The back roller of a trunk trainer hangs on a slide that is twisted by up to 543 N m about its length. The slide's upper part is a 20 mm thick plate with a 20 mm deep rim of 3 mm steel on it; this part closes the rim's open side into a box. The rim is 96 mm wide, round at the top about the roller's axle, and ends 235 mm below it. The 38 mm axle comes through. A steel end wall inside the rim's lower end, 12 mm thick above the buffer, is welded to plate, rim and this part. At the lowest setting a fixed polyurethane buffer of 16 mm diameter stands 232 mm below the axle and 18.5 mm to one side, in this part's plane. Yearly need: 120.

An open tray would twist easily; closed, the walls carry the load as shear, and the end wall passes this part's share into the plate. Between the middles of its walls the box measures 93 × 31.5 mm, so the shear flow is 543,000/(2 × 2,930) = 93 N/mm. In 3 mm sheet that is 31 MPa, comfortable for S355 and its welds, and the same thickness as the rim.

The sheet is laser-cut flat to the rim's outline, 96 mm wide with a round top. A 38.2 mm hole lets the axle through with 0.1 mm all round, close enough to weld.

The buffer's top reaches to 224 mm below the axle, inside the outline. A notch in the lower edge, 60 mm wide and 12 mm deep, ends at 223 mm and clears it by 1 mm. Its corners have 3 mm radii, since a sharp one would start cracks under alternating twist.

The model, in CadQuery:

```python
"""Slide back."""

import cadquery as cq

YOKE_TUBE = dict(type="tube", d=38, wall=3.8)  # only its outside counts here: the axle is turned to the same diameter
SLIDE_W = 96
SLIDE_SKIN = 3
SLIDE_RIM_L = 235
SLIDE_NOTCH = (60, 12)
SLIDE_NOTCH_R = 3
YOKE_R = YOKE_TUBE["d"] / 2


def slide_notch(body, width, depth):
    """Takes a notch out of the box's lower end."""
    notch = (
        cq.Workplane("XY", origin=(0, -SLIDE_RIM_L, 0))
        .rect(width, 2 * depth)
        .extrude(SLIDE_SKIN)
        .edges("|Z")
        .fillet(SLIDE_NOTCH_R)
    )
    return body.cut(notch)


back = (
    cq.Workplane("XY")
    .moveTo(-SLIDE_W / 2, 0)
    .threePointArc((0, SLIDE_W / 2), (SLIDE_W / 2, 0))
    .lineTo(SLIDE_W / 2, -SLIDE_RIM_L)
    .lineTo(-SLIDE_W / 2, -SLIDE_RIM_L)
    .close()
    .moveTo(0, 0)
    .circle(YOKE_R + 0.1)
    .extrude(SLIDE_SKIN)
)
back = slide_notch(back, *SLIDE_NOTCH)

result = back
```
